Four small pumps, a manifold and a flow meter, about 1.5 kg together, hang beneath a drone's nose. Design what they stand on.

Datum: the middle of the standing surface, x sideways, y forward. The nose's flat underside is 146.8 mm above, with M4 threads at x = ±139, y = -26 and 6.

Fixings from below: pumps, 3.5 mm screws at x = ±33, ±48, ±93 and ±108, all at y = -1; manifold and meter, both 26 mm deep, M4 at x = ±50, y = -44 and 42. A 9 mm suction pipe drops from the manifold at x = 0, y = -44. The pumps reach x = ±119. The meter's hoses leave sideways at y = 42, at heights of 52, 72 and 92 mm, with 11 mm nuts.

The tank is 64 mm behind the datum. A separate web stops sideways sway. Allow 2 g, pump vibration at 50 Hz, and spray. 20,000 a year.

At 2 g the load is about 30 N, spread over a 250 mm span. A 2 mm sheet 114 mm wide then sees some 12 MPa and sags about 1 mm. Stiffness decides, not strength, and 2 mm is enough for this load. The pumps' 50 Hz is still open: with 1.5 kg on it, the floor bounces at about 24 Hz if its ends are hinged and 54 Hz if they are clamped, and the uprights hold them somewhere between. Run the pumps through their speeds on a first tray before the dies are ordered.

The tray is one strip of 5052-H32, blanked, pierced and bent: a floor, two uprights and two flanges turned outward beneath the nose. With the flanges outside, their screws are reached from below with the pumps in place. The uprights stand at x = ±124 inside, 5 mm clear of the pumps. The 114 mm width carries manifold and meter and stays 7 mm off the tank.

Each upright has a window 80 mm high and 74 mm wide. The hoses leave through it and the pumps can be seen. It sits 12 mm forward of centre to reach the hoses, leaving a 32 mm strip behind and 8 mm in front. The suction pipe passes a 14 mm hole.

The model, in CadQuery:

```python
"""Pump tray. The brief's datum is at x = 0, y = 0, z = 342. The places of pumps, blocks and hangers count y from 161 mm behind it."""

import cadquery as cq

CLEAR = {3: 3.4, 4: 4.5, 5: 5.5}


def corners(x, y):
    return [(x, y), (-x, y), (-x, -y), (x, -y)]


RIM_Z = 492
FLOOR_T = 3.2
SHEET_T, BEND_R = 2, 4
TRAY_Y, FLOOR, TOP = 161, 342, RIM_Z - FLOOR_T
HALF, WIDTH, FLANGE = 126, 114, 24  # half: to the uprights' outer faces
PUMPS = [(x, 160) for x in (-98, -38, 38, 98)]
PUMP_SCREWS = [(5, 0), (-10, 0)]
MANIFOLD, METER, BLOCK_SCREWS = (0, 117), (0, 203), [(50, 0), (-50, 0)]
HANGERS = [(x, TRAY_Y - 10 + y) for x, y in corners(139, 16)]

# The pumps at x > 0 are turned half round
UNDER_PUMPS = [(px - x, py - y) if px > 0 else (px + x, py + y) for px, py in PUMPS for x, y in PUMP_SCREWS]
UNDER_BLOCKS = [(bx + x, by + y) for bx, by in (MANIFOLD, METER) for x, y in BLOCK_SCREWS]

# Sheet bent into a floor, two uprights and their outward flanges
inner, outer = BEND_R, BEND_R + SHEET_T
end = HALF - SHEET_T / 2 + FLANGE
strip = (
    cq.Workplane("XZ")
    .moveTo(0, FLOOR - SHEET_T)
    .lineTo(HALF - outer, FLOOR - SHEET_T)
    .tangentArcPoint((outer, outer))
    .lineTo(HALF, TOP - outer)
    .tangentArcPoint((inner, inner))
    .lineTo(end, TOP - SHEET_T)
    .lineTo(end, TOP)
    .lineTo(HALF + inner, TOP)
    .tangentArcPoint((-outer, -outer))
    .lineTo(HALF - SHEET_T, FLOOR + inner)
    .tangentArcPoint((-inner, -inner))
    .lineTo(0, FLOOR)
    .close()
    .extrude(WIDTH / 2, both=True)
    .mirror("YZ", union=True)
)

# One window through both uprights
windows = (
    cq.Workplane("YZ", origin=(0, 12, 412))
    .rect(74, 80)
    .extrude(HALF + 1, both=True)
    .edges("|X")
    .fillet(5)
)

floor = cq.Workplane("XY", origin=(0, -TRAY_Y, FLOOR))
flanges = cq.Workplane("XY", origin=(0, -TRAY_Y, TOP))

result = (
    strip
    .cut(windows)
    .copyWorkplane(floor)
    .pushPoints(UNDER_PUMPS + UNDER_BLOCKS)
    .hole(CLEAR[4], 3)
    .copyWorkplane(floor)
    .pushPoints([MANIFOLD])
    .hole(14, 3)
    .copyWorkplane(flanges)
    .pushPoints(HANGERS)
    .hole(CLEAR[4], 3)
)
```
